Under the rear of a heavy cart, a swivel runs on four wheels, two on each side of one central leg. The leg is yours. Measure from the axle's centre.

The swivel's upright axis is 210 mm ahead. A 280 mm square plate with a 100 mm hole in its middle is centred on it, with its underside 155 mm up; the leg hangs from this plate. The wheels are 320 mm in diameter, and their nearest faces stand 33 mm each side of the leg's mid-plane.

The axle has a 75 mm round boss in the leg. It must tilt sideways about 3° each way, and the leg must stop it there. It tilts on a lengthwise pin, 30 mm in diameter and 140 mm long, put in from behind with its rear end 75 mm behind the axle. An 8 mm spring pin locks it, 25 mm from that end.

The four tyres can carry 94 kN together. Make 120 a year.

A 50 mm S355 plate keeps 8 mm clear on each side, which the wheels nearly use up at full tilt, and leaves 10 mm of steel beside the 30 mm pin bore. It is plasma cut, then bored, slotted and drilled before welding.

The axle's boss sits in a slot 75.3 mm wide, which guides it fore and aft. The slot is 77.8 mm high, so the boss meets its edges after 3.1° of tilt. An 80 mm radius round the axle leaves 41 mm of steel under the slot. The rear is cut flat at 75 mm, where the pin enters. Its bore is 141 mm deep and runs on 28 mm into the steel ahead of the slot, so the pin is held at both ends.

The top edge is 220 mm long and centred on the swivel's axis. The plate's hole leaves 60 mm of it to weld at each end. There 94 kN at 210 mm gives 54 MPa of bending and 16 MPa of direct stress.

The part in build123d (millimetres):

```python
"""Fork leg. About the axle, with x ahead and y up; z = 0 is one side of the leg, so the axle's centre lies at z = LEG_T / 2. The swivel's axis lies TRAIL ahead of it, and the tilt pin goes in at the heel."""

import math
from build123d import *

TRAIL = 210
IDLER_D = 320
IDLER_Z = IDLER_D / 2
LEG_T = 50
LEG_L = 220
LEG_BOSS = 80
LEG_HEEL = 75
LEG_KNEE = 60
CROWN_LOW = 315
AXLE_BOSS_D = 75
TILT_SLOT_W, TILT_SLOT_PLAY = AXLE_BOSS_D + 0.3, 2.5  # the leg's slot guides the axle's boss, and its ends stop it
TILT_PIN_D = 30
TILT_PIN_L = 140
TILT_HOLE = [(TILT_PIN_D, TILT_PIN_L + 1), (TILT_PIN_D - 0.5, TILT_PIN_L + 4)]  # bored and drilled: diameter, depth
LOCK_PIN_D = 8
LOCK_PIN_IN = 25


def tangent(r, point, way):
    """Where a line from the point touches a circle about the origin, on its left or right as seen from there."""
    angle = math.atan2(point[1], point[0]) + way * math.acos(r / math.hypot(*point))
    return r * math.cos(angle), r * math.sin(angle)


top, back, front = CROWN_LOW - IDLER_Z, TRAIL - LEG_L / 2, TRAIL + LEG_L / 2
knee = (front, top - LEG_KNEE)
with BuildPart() as leg:
    with BuildSketch():
        Circle(LEG_BOSS)
        Polygon(tangent(LEG_BOSS, (back, top), 1), tangent(LEG_BOSS, knee, -1), knee, (front, top), (back, top), align=None)
        split(bisect_by=Plane.YZ.offset(-LEG_HEEL))
        SlotCenterToCenter(TILT_SLOT_PLAY, TILT_SLOT_W, rotation=90, mode=Mode.SUBTRACT)
    extrude(amount=LEG_T)
    with Locations(Plane((-LEG_HEEL, 0, LEG_T / 2), z_dir=(-1, 0, 0))):
        for d, deep in TILT_HOLE:
            Hole(d / 2, deep)
    with Locations((LOCK_PIN_IN - LEG_HEEL, 0)):
        Hole(LOCK_PIN_D / 2)

result = leg.part
```
